The lower right side of a robot's console is a smooth skin that hides the lift, 20 a year, indoors, touched but not leaned on. Measured from the robot's middle and the floor, with y forward, it runs from seams at x = 128 in front and behind round the side. It hangs under a side pod whose floor is 838 high at y = 0 and falls 0.187 per mm forward to a rounded nose at about y = 226, and ahead of that nose it meets a deck rim 1033 high at y = 0 that falls 27°. Inside it an oval column 464 wide and 478 long stands still while the console rises 180; the column's top is 1000 high behind y = 23, and between x = -185 and 185 a crown carries its back on up to 1050 at y = -216, falling 0.33 per mm forward; ahead of y = 23 the top slopes from about 962 down to 790 in front. The skin must still overlap it when raised.

This is a large, smooth, thin skin with no seats or bosses. At 20 a year it is formed from ABS sheet over a simple tool and routed to its outline. The wall is 4 mm, stiff enough to be handled, and ABS takes paint and adhesive.

The lower edge follows the column's top. It is about 600 high in front, climbs steeply beside the column and flattens toward the back. Raised by 180 it reaches about 930 near y = 42, where the column's top is about 949 before its edge is rounded, and about 1012 at the rear seam, where the column's crown is about 1036 high, so no opening appears. A level edge low enough for the front would hang far down the column's back.

The upper edge is cut to the pod with 0.1 mm for glue, and to the deck's rim with 0.4 mm of clearance. The seams in front and behind are set back by 0.4 too. Ahead of the pod the skin has a hollow 4 mm deep.

The model, in build123d:

```python
"""Right collar."""

import math
from functools import cache
from itertools import accumulate
from build123d import *

WALL = 4  # formed shells
BOND = 0.1  # the least glue line; the methacrylate fills up to 2
GAP = 0.8  # seams that open
DECK_Z, DECK_TILT, DECK_RIM = 1054, 27, -19
DECK_SLOPE = math.tan(math.radians(DECK_TILT))
RIM_Z = DECK_Z + DECK_RIM / math.cos(math.radians(DECK_TILT))
COLLAR_ROWS = ((560, 238, -225, 261), (620, 240, -225, 284), (680, 242, -225, 306), (745, 246, -225, 329), (790, 252, -226, 322), (835, 252, -228, 323), (880, 246, -231, 319), (930, 243, -232, 318), (990, 243, -232, 318))
COLLAR_SEAM = 128
HEM, HEM_RADII = ((345, 582), (148, 611), (42, 756), (-260, 855)), (85, 110)
BAND_Z = 838
BAND_SLOPE = 0.187
POD_FOOT_Y, POD_TOP_Y, POD_CORNER = 226, 203, 24
CHEEK_SCOOP = (243, 812, 4, 9)  # the hollow ahead of each pod: y, foot, depth, angle of its ramp
FAR = 1500


def slab(x=(-FAR, FAR), y=(-FAR, FAR), z=(-FAR, FAR)):
    """A block between the given limits."""
    x, y, z = sorted(x), sorted(y), sorted(z)
    return Solid.make_box(x[1] - x[0], y[1] - y[0], z[1] - z[0], Plane((x[0], y[0], z[0])))


def facing(point, way, across=None):
    """A place whose z points along way."""
    way = Vector(way)
    return Location(Plane(point, x_dir=across or (Vector(0, 0, 1).cross(way) if abs(way.normalized().Z) < 0.99 else (1, 0, 0)), z_dir=way))


def outline(points, radii=0):
    """A face through points, with its corners rounded: one radius, or one for each corner."""
    face = Face(Wire.make_polygon([(*p, 0) for p in points]))
    for point, radius in zip(points, radii if isinstance(radii, (list, tuple)) else [radii] * len(points)):
        if radius:
            face = face.fillet_2d(radius, [face.vertices().sort_by_distance((*point, 0))[0]])
    return face if face.normal_at().Z > 0 else -face


def across_x(face, x=(-FAR, FAR)):
    """A side view, drawn in y and z, swept along x."""
    return Solid.extrude(Plane.YZ.offset(x[0]) * face, (x[1] - x[0], 0, 0))


def steered(rows, t):
    """The row at t, from 0 to len(rows) - 1, on the smooth curve that the rows steer."""
    rows = [[2 * a - b for a, b in zip(*rows[:2])], *rows, [2 * a - b for a, b in zip(rows[-1], rows[-2])]]
    k = min(max(int(t), 0), len(rows) - 4)
    f = t - k
    weights = ((1 - f) ** 3, 3 * f**3 - 6 * f**2 + 4, -3 * f**3 + 3 * f**2 + 3 * f + 1, f**3)
    return [sum(w * r[c] for w, r in zip(weights, rows[k:])) / 6 for c in range(len(rows[0]))]


def on_oval(row, angle, full=2):
    z, slope, half, back, front = row
    c, s = math.cos(angle), math.sin(angle)
    size = (abs(c) ** full + abs(s) ** full) ** (-1 / full)
    y = (back + front) / 2 + (front - back) / 2 * s * size
    return Vector(half * c * size, y, z - slope * y)


def loop(points):
    return Wire([Edge.make_spline(points, periodic=True, parameters=list(range(len(points) + 1)))])


@cache
def skin(rows, wall=0, seam=90, step=15, full=2):
    """A smooth solid through ovals that the rows steer, or the room inside a wall of even thickness."""
    ts = [(len(rows) - 1) * k / 400 for k in range(401)]
    fine = [steered(rows, t) for t in ts]
    run = [0, *accumulate(math.hypot(b[0] - a[0], max(abs(v - u) for u, v in zip(a[2:], b[2:]))) for a, b in zip(fine, fine[1:]))]
    count, sections = round(run[-1] / step), []
    for k in range(count + 1):
        s = run[-1] * k / count
        i = min(sum(r <= s for r in run), 400)
        t = ts[i - 1] + (ts[i] - ts[i - 1]) * (s - run[i - 1]) / (run[i] - run[i - 1])
        row, after = steered(rows, t), steered(rows, t + 0.001)
        points = []
        for angle in (math.radians(seam + 15 * j) for j in range(24)):
            p = on_oval(row, angle, full)
            outward = (on_oval(row, angle + 0.0001, full) - p).cross(on_oval(after, angle, full) - p).normalized()
            points.append(p - outward * wall)
        if k in (0, count):  # the ends stay flat
            z = sum(p.Z + row[1] * p.Y for p in points) / len(points)
            points = [Vector(p.X, p.Y, z - row[1] * p.Y) for p in points]
        sections.append(loop(points))
    return Solid.make_loft(sections)


def level(rows):
    """Rows of (height, half width, back, front) as level sections."""
    return tuple((z, 0, *rest) for z, *rest in rows)


def on_skin(solid, start, way):
    """Where a ray from outside meets a solid, as a place whose z is the outward normal."""
    point, normal = min(solid.find_intersection_points(Axis(start, way)), key=lambda hit: (hit[0] - Vector(start)).dot(Vector(way)))
    return facing(point, normal if normal.dot(Vector(way)) < 0 else -normal)


def collar_side_body(wall=0):
    return skin(level(COLLAR_ROWS), wall, 180, 14)


@cache
def scooped_collar(wall=0):
    """The collar with the shallow hollow ahead of the right pod."""
    y, foot, depth, ramp = CHEEK_SCOOP
    floor = on_skin(collar_side_body(), (400, y, foot), (-1, 0, 0)) * Pos(0, 0, -depth)
    floor, slope = (slab((-90, 60), (-90, 150), (-wall, 60)).moved(floor * Rot(angle, 0, 0)) for angle in (-2, -2 - ramp))
    return collar_side_body(wall).cut(floor & slope).solid()


def pod_outline(grown=0, top=0):
    """The pod seen from the side, between its floor and the deck's rim, with its rounded nose."""
    floor, rim = BAND_Z - grown * math.hypot(1, BAND_SLOPE), RIM_Z - GAP / 2 + top
    points = [(-320, floor + 320 * BAND_SLOPE), (POD_FOOT_Y + grown, floor - (POD_FOOT_Y + grown) * BAND_SLOPE), (POD_TOP_Y + grown, rim - (POD_TOP_Y + grown) * DECK_SLOPE), (-320, rim + 320 * DECK_SLOPE)]
    return outline(points, [0, POD_CORNER + grown, 0 if top else POD_CORNER / 2, 0])


def above_hem():
    """Seen from the side, all between the collar's lower edge and the deck's rim."""
    rim = [(y, RIM_Z - GAP / 2 - y * DECK_SLOPE) for y in (HEM[-1][0], HEM[0][0])]
    return outline([*HEM, *rim], [0, *HEM_RADII, 0, 0, 0])


@cache
def collar_outline():
    return above_hem().cut(pod_outline(BOND, 10)).face()


@cache
def make_right_collar():
    with BuildPart() as collar:
        add(scooped_collar())
        add(across_x(collar_outline(), (COLLAR_SEAM + GAP / 2, FAR)), mode=Mode.INTERSECT)
        add(scooped_collar(WALL), mode=Mode.SUBTRACT)
    return collar.part


result = make_right_collar()
```
